The front and the rear of a wafer loader's cabinet each need one rail at floor level and one under the roof, welded-frame members between posts 1,585 mm apart and 60 wide; with two loaders in a line that makes 480 rails a year, for an air-conditioned hall. Measured from the post at the cassette end, door interlocks hang under an upper rail at 595 and 1,360, at the front of one loader and the rear of the other (there at 1,360 only), each by two captive M4 screws 64 apart that reach 6 mm into the rail, and their cable runs along the same face. A lower rail takes up to 2.7 kN from a cross rail at 690, which is a quarter of the loader's estimated 1,100 kg.

The heaviest duty is the lower rail's: 2.7 kN × 0.69 × 0.895 / 1.585 = 1.05 kN·m. A 60 × 60 × 3 tube of S235 has a section modulus of about 11,700 mm³, so it sees 90 MPa against a yield of 235. It also matches the 60 mm posts.

I use one rail for all eight places. It is sawn to 1,585, and its holes lie in the lower wall only. The interlocks' M4 threads sit on the centreline, so the rail fits the front or the rear of a cabinet without being handed. The 3 mm wall gives 3 / 0.7 = 4 turns of thread, and the hollow behind it leaves room for the screws' tips.

Three pairs of Ø7 holes, 24 apart, take cable ties. In the lower rails these holes simply stay empty. Powder coating follows welding.

CAD program (CadQuery, mm):

```python
"""Loader side rail."""

import cadquery as cq

RAIL = (60, 60, 3)
BAR = RAIL[0]


def spaced(count, pitch):
    return [(k - (count - 1) / 2) * pitch for k in range(count)]


LOADER_X0 = -5795
LOADER_X1 = -4090
LOADER_DOOR_WIDTH = 595
TIE_SLOT = (12, 6, 24)
TIE_HOLE = 7
LOADER_RAIL_TIES = (-550, 150, 730)
INTERLOCK_SCREWS = spaced(2, 64)
INTERLOCK_THREAD = (4, 0.7, 6)
LOADER_INTERLOCK_X = [LOADER_X0 + BAR + x for x in (LOADER_DOOR_WIDTH, 2 * LOADER_DOOR_WIDTH + 170)]


def hollow_section(length, section):
    w, h, wall = section
    outside = cq.Workplane("XY").box(length, w, h).edges("|X").fillet(2 * wall)
    inside = cq.Workplane("XY").box(length, w - 2 * wall, h - 2 * wall).edges("|X").fillet(wall)
    return outside.cut(inside)


def box_tube(length, section=RAIL, bottom=(), ties=()):
    """Hollow section along x about its middle, with holes (x, y, d) in its -z wall, and pairs of holes at x for cable ties."""
    w, h, wall = section
    tube = hollow_section(length, section)
    for x, y, d in bottom:
        tube = tube.cut(cq.Workplane("XY", origin=(x, y, -h / 2)).circle(d / 2).extrude(2 * wall))
    tie_holes = (
        cq.Workplane("XY")
        .pushPoints([(x, y) for x in ties for y in spaced(2, TIE_SLOT[2])])
        .circle(TIE_HOLE / 2)
        .extrude(-h)
    )
    return tube.cut(tie_holes)


def make_loader_side_rail():
    switches = interlock_holes(LOADER_INTERLOCK_X, (LOADER_X0 + LOADER_X1) / 2)
    return box_tube(LOADER_X1 - LOADER_X0 - 2 * BAR, bottom=switches, ties=LOADER_RAIL_TIES)


def interlock_holes(xs, middle=0):
    return [(x + k - middle, 0, INTERLOCK_THREAD[0]) for x in xs for k in INTERLOCK_SCREWS]


result = make_loader_side_rail()
```
